A leg brace has a spring-loaded pulley at the knee. This piece couples the pulley to the shank, or frees it, when the wearer slides a button.

Datum: knee axis, y up the shank, x backward.
- It slides along y in a slot 8.1 mm wide and 5.3 mm deep, with side walls from y = -48 to a closed end at -80.
- The pulley's rim has a radius of 47 mm. When driving, its tooth's flank lies on a line from (4, -41) to (2.9, -47) and pushes toward -x. With the leg straight, the tooth stands 5° further toward +x (the free angle), so the piece can slide.
- Pulley torque: 15 N m. Load must not push the piece out.
- Travel: 7 mm, after which it must clear the rim.
- A 3 mm ball, pressed by 5 N from the -x side at y = -64.5, must hold both positions.
- The button sits at y = -66, on either face, with an M3 screw. Its stem runs in a slot of its own, whose ends stop the travel both ways.
- Sweat and dust; 40 a year.

The tooth bears about 44 mm from the axis, so the load is 15 / 0.044 = 341 N. I mill the bolt from 303 stainless, which cuts freely and resists sweat fairly well. Its whole outline, notches and thread come from one side, and it is then faced to 5 mm.

It is 8 mm wide and 31 mm long, from y = -41 to -72. After 7 mm of travel the tip stands at -48, 1 mm clear of the rim, and the tail 1 mm off the slot's end. The driving flank is undercut by 10° to match the tooth, so load draws the bolt in.

The undercut leaves 6.8 mm of width at y = -48. There, 341 N x 4 mm / 38 mm³ = 36 MPa, which is low for this steel. An R2.2 rounds the undercut's root.

Two notches of R1.6, 0.7 mm deep and 7 mm apart, take the ball. The M3 thread goes right through, so the button fits on either face.

The part in OpenSCAD (millimetres):

```openscad
// Latch bolt.

$fn = 96;

PULLEY_T = 5;
BOLT_W = 8;
BOLT_TIP = -41;
BOLT_END = -72;
BOLT_TRAVEL = 7;
BOLT_CORNER_R = 2.2;
// bolt and tooth are undercut, so a loaded spring can't be let go
HOOK_ANGLE = 10;
HOOK_ROOT = -48;
HOOK_END = -51;
HOOK_TIP_R = 0.5;
DETENT_Y = -64.5;
DETENT_DEPTH = 0.7;
DETENT_NOTCH_R = 1.6;
BUTTON_Y = -66;

eps = 0.01;

// A point on the bolt's undercut flank.
function hook_flank(y) = [BOLT_W / 2 + (y - BOLT_TIP) * tan(HOOK_ANGLE), y];

// The arc that rounds corner p, on the way from a to b.
function fillet(a, p, b, r, steps = 24) =
    let (
        u = (a - p) / norm(a - p),
        v = (b - p) / norm(b - p),
        half_angle = acos(u * v) / 2,
        bisector = (u + v) / norm(u + v),
        centre = p + bisector * r / sin(half_angle),
        middle = atan2(-bisector[1], -bisector[0]),
        sweep = -sign(cross(u, v)) * (90 - half_angle)
    )
    [for (i = [0 : steps])
        let (angle = middle + sweep * (2 * i / steps - 1))
        centre + r * [cos(angle), sin(angle)]];

module bolt_outline() {
    half = BOLT_W / 2;
    tip_left = [-half, BOLT_TIP];
    end_left = [-half, BOLT_END];
    end_right = [half, BOLT_END];
    hook_end = [half, HOOK_END];
    hook_root = hook_flank(HOOK_ROOT);
    tip_right = [half, BOLT_TIP];

    difference() {
        polygon(concat(
            fillet(tip_right, tip_left, end_left, HOOK_TIP_R),
            fillet(tip_left, end_left, end_right, BOLT_CORNER_R),
            fillet(end_left, end_right, hook_end, BOLT_CORNER_R),
            [hook_end],
            fillet(hook_end, hook_root, tip_right, BOLT_CORNER_R),
            fillet(hook_root, tip_right, tip_left, HOOK_TIP_R)
        ));
        for (way = [0, BOLT_TRAVEL])
            translate([DETENT_DEPTH - DETENT_NOTCH_R - half, DETENT_Y + way])
                circle(DETENT_NOTCH_R);
    }
}

module bolt() {
    difference() {
        linear_extrude(PULLEY_T, center = true)
            bolt_outline();
        translate([0, BUTTON_Y, 0])
            cylinder(h = PULLEY_T + 2 * eps, d = 3, center = true);
    }
}

bolt();
```
